Behind the keypad of a laboratory instrument we need a stiff carrier for its control board. Measure u to the right and v up, from the centre of the front face.

It sits in a recess 302 wide and 78 high, and rests on a rim round an opening of 284 × 64. A thin keypad foil covers its whole front.

The board hangs 8 mm behind the front face on six M3 standoffs with 4.2 mm shanks, at (−98, 21), (−98, −22), (−20, −22), (70, −22), (98, 21) and (122.5, −9). Key stems, 3.5 mm thick, end 0.5 in front of the face at (113, −20), (132, −20), (113, 2), (132, 2), (84, 8), (84, −20), at u −55, −41, 0, 14, 41 and 55 on v −20, and at u −118 on v 13, 2, −9 and −20. A display window 160 × 32 × 1, centred on (−8, 6), must lie flush with the front. Keys take 4 N. Yearly need: 3,000.

The board's six standoffs set the job: the plate must hold them square and stay flat under the foil. Aluminium 5052, 1.5 mm thick, is laser-cut in one pass and needs no bend. The standoffs are pressed into 4.2 mm holes.

At 296 × 76 mm with 2 mm corners, it has 3 mm of play at each side of the recess and overlaps the rim by 6 mm all round, enough for a band of adhesive tape.

Each key gets a 9 mm hole, 2.75 mm clear of its stem, so a board that sits slightly off can't make a key stick. In the left column the keys stand 11 mm apart, which still leaves 2 mm of metal between holes. The display's opening is 161 × 33 mm, half a millimetre larger all round than the window. The 1 mm window sinks wholly into the plate's thickness.

The model, in build123d:

```python
"""Console plate. Its back lies on z = 0, and its front, where the brief measures from, at z = 1.5."""

from build123d import *

SIDES = (-1, 1)
SHEET = 1.5
CONSOLE_W = 296
CONSOLE_H = 76
LCD_AT = (-8, 6)
LCD_SIZE = (160, 32)
KEYS = [(113, -20, 15, 15), (132, -20, 15, 15), (113, 2, 11, 11), (132, 2, 11, 11), (84, 8, 11, 11), (84, -20, 11, 11),
        *[(u + s * 7, -20, 11, 11) for u in (-48, 7, 48) for s in SIDES], *[(-118, 13 - 11 * k, 24, 8) for k in range(4)]]
CONTROL_POSTS = [(-98, 21), (-98, -22), (-20, -22), (70, -22), (98, 21), (122.5, -9)]

with BuildPart() as p:
    with BuildSketch():
        RectangleRounded(CONSOLE_W, CONSOLE_H, 2)
        with Locations(LCD_AT):
            Rectangle(LCD_SIZE[0] + 1, LCD_SIZE[1] + 1, mode=Mode.SUBTRACT)
        with Locations(*[k[:2] for k in KEYS]):
            Circle(4.5, mode=Mode.SUBTRACT)
        with Locations(*CONTROL_POSTS):
            Circle(2.1, mode=Mode.SUBTRACT)
    extrude(amount=SHEET)

result = p.part
```
